We need a trim plate for the upper chest of a small clear-plastic toy robot. It gives the toy its metallic accent and is the piece that changes colour between editions, so it must be separate from the body. Take x from the midplane, y rearward from the body's seam and z up from the floor, in mm.

The body's flat front lies at y −7.5. It is 32.7 wide there, and its top edge is an arc from z 40.3 at the sides to 41.5 in the middle. Two through holes of 1.5 diameter sit at x ±9, z 35, in a wall 1.1 thick; the works that swing the arms move behind that wall, so nothing may stick through. The arms turn outside x ±16.7. The head rocks down to about z 43 above the plate, and the belly bulges out below z 24.4. The body is ABS. Children will pick at the edges. 200,000 a year.

Nothing loads this plate but fingernails, so the job is a close edge and a firm bond. ABS bonds to the ABS body with solvent and takes silver or any other paint, and one mould serves both editions.

The outline follows the body's top arc, set in 0.05 mm so that it never overhangs as a lip to pick at. It runs down to z 31.6. A rim 0.6 mm deep stands on the body, then four facets rise to a flat face 27 mm wide at y −10.6, with its edge rounded 0.5 mm. The back is hollowed to a 1.2 mm wall, which avoids sink marks under the paint so long as the pegs behind it are thin too.

Two pegs grow from the inside of the face. They taper to about 1.4 mm high at the holes and stop 0.1 mm short of the body's inner surface, clear of the works. Fully round, they would be 1.5 mm thick where they leave the 1.2 mm wall, and likely to draw two dimples into the painted face. So each peg has one upright flat, on its side toward the midplane, that leaves it 0.7 mm thick there, about 60% of the wall. The pegs' round outer sides and full height still hold the plate within 0.05 mm, sideways as well as up and down. Everything draws in one direction, so the mould needs no slides.

CAD program (build123d, mm):

```python
"""Chest plate."""

from functools import cache
from math import radians, tan
from build123d import *

DRAFT = 1.0
LEAN = tan(radians(DRAFT))
WALL = 1.1
PLAY = 0.05  # a side, at glued seats
LEAD_IN = 0.3
PEG_R = 0.7  # about the pegs' radius at the holes
TORSO_HALF = 16.5
TORSO_TOP = 40.4
TORSO_CROWN = 41.6
TORSO_FRONT = 7.5
CHEST_BOTTOM, CHEST_RIM, CHEST_WALL = 31.6, 0.6, 1.2
CHEST_HALF, CHEST_FRONT, CHEST_FACE_Z = 13.5, 10.6, (32.8, 37.0)
CHEST_PEG = (9.0, 35.0)
CHEST_PEG_FLAT = 0.04  # outward from each peg's axis; leaves the peg 0.7 thick at the wall
END_PLAY = 0.1


def front(y):
    """A sketch plane (x, z) at y, which looks forward."""
    return Plane.XZ.offset(-y)


def disc(plane, at, radius, flat=None):
    """A circle, with a flat at that distance on its +u side."""
    with BuildSketch() as sketch:
        Circle(radius)
        if flat:
            split(bisect_by=Plane.YZ.offset(flat), keep=Keep.BOTTOM)
    return plane * Pos(*at) * sketch.face()


def crowned(plane, half, bottom, top, crown):
    """A panel whose upper edge is an arc."""
    with BuildSketch() as sketch:
        with BuildLine():
            Polyline((-half, top), (-half, bottom), (half, bottom), (half, top))
            ThreePointArc((half, top), (0, crown), (-half, top))
        make_face()
    return plane * sketch.face()


def toward(face, way):
    """The face, turned so that a drafted extrusion runs along y the given way."""
    return face if face.normal_at().Y * way > 0 else -face


def drafted(face, depth, angle=DRAFT):
    """The face extruded, narrowing by the draft angle."""
    base = Plane(face)
    with BuildPart() as prism:
        extrude(face, depth)
        draft([f for f in prism.faces() if abs(f.normal_at().dot(base.z_dir)) < 0.5], base, angle)
    return prism.part


def peg(face, length, angle=0.0, lead=LEAD_IN):
    """A pin or spigot with a lead-in at its tip."""
    with BuildPart() as pin:
        if angle:
            add(drafted(face, length, angle))
        else:
            extrude(face, length)
        chamfer(pin.faces().sort_by(Axis(face.center(), face.normal_at()))[-1].edges(), lead)
    return pin.part


@cache
def chest_body(wall=0.0):
    """A short rim on the torso's outline, and four facets up to the face."""
    edge = TORSO_FRONT * LEAN + PLAY + wall
    with BuildPart() as body:
        rims = []
        for out in (0, CHEST_RIM / (1 + 2 * wall)):
            inset = edge + out / 10
            rims.append(crowned(front(-TORSO_FRONT - out), TORSO_HALF - inset, CHEST_BOTTOM + wall + out / 10, TORSO_TOP - inset, TORSO_CROWN - inset))
        low, high = CHEST_FACE_Z[0] + 0.6 * wall, CHEST_FACE_Z[1] - 0.4 * wall
        loft([*rims, crowned(front(wall - CHEST_FRONT), CHEST_HALF - 0.4 * wall, low, high, high + 0.1)], ruled=True)
    return body.part


@cache
def make_chest_plate():
    with BuildPart() as plate:
        add(chest_body())
        fillet(plate.faces().sort_by(Axis.Y)[0].edges(), 0.5)
        add(chest_body(CHEST_WALL), mode=Mode.SUBTRACT)
        for hand in (-1, 1):
            root = disc(front(WALL / 2 - CHEST_FRONT), (hand * CHEST_PEG[0], CHEST_PEG[1]), PEG_R + PLAY)
            pin = peg(toward(root, 1), CHEST_FRONT - TORSO_FRONT + WALL / 2 - END_PLAY, DRAFT)
            # Only the outer half is kept, since a full round would draw a dimple into the painted face
            flat = Plane((hand * (CHEST_PEG[0] + CHEST_PEG_FLAT), CHEST_WALL - CHEST_FRONT, 0), z_dir=(hand, -LEAN, 0))
            split(pin, bisect_by=flat, mode=Mode.ADD)
    return plate.part


result = make_chest_plate()
```
